In a greased gear case, a hardened steel gear turns between two soft steel walls and must not rub on them. Design the piece that goes between gear and wall, one on each side; eight per cart, 320 a year.

The walls are 30.5 apart and the gear is 25 wide. A 30 mm pin runs from wall to wall through its middle. The gear's bore is 40 mm with a 0.8 mm chamfer and holds a needle bearing, set 2.5 back from each face. The gear's side is flat out to the tooth roots, 91 across.

The teeth are straight, so there is hardly any push along the pin. Speed is about 60 rpm in both directions.

With hardly any end load, this is a spacer that must slide well against hardened steel. Phosphor bronze does that in grease without scoring the gear or the wall.

Two washers share 30.5 − 25 = 5.5 mm. At 2.5 thick they leave 0.5 of play in all, enough for grease and tolerances while the gear stays in mesh over nearly its full width.

The bore is 30.2, so the washer hangs loosely on the pin and may turn with either side. The outside is 48. The gear's chamfer opens its bore to 41.6, so a ring 3.2 wide is left to slide on. That is enough for such a light load, and it also covers the needle bearing, which can't creep out.

It is turned and parted off the bar, then tumbled to take off burrs. It needs no chamfers, grooves or fixing.

The model, in CadQuery:

```python
"""Thrust washer."""

import cadquery as cq

NEEDLE = (30, 40, 20)
THRUST = (48, 2.5)

result = (
    cq.Workplane("XY")
    .circle(THRUST[0] / 2)
    .circle((NEEDLE[0] + 0.2) / 2)
    .extrude(THRUST[1])
)
```
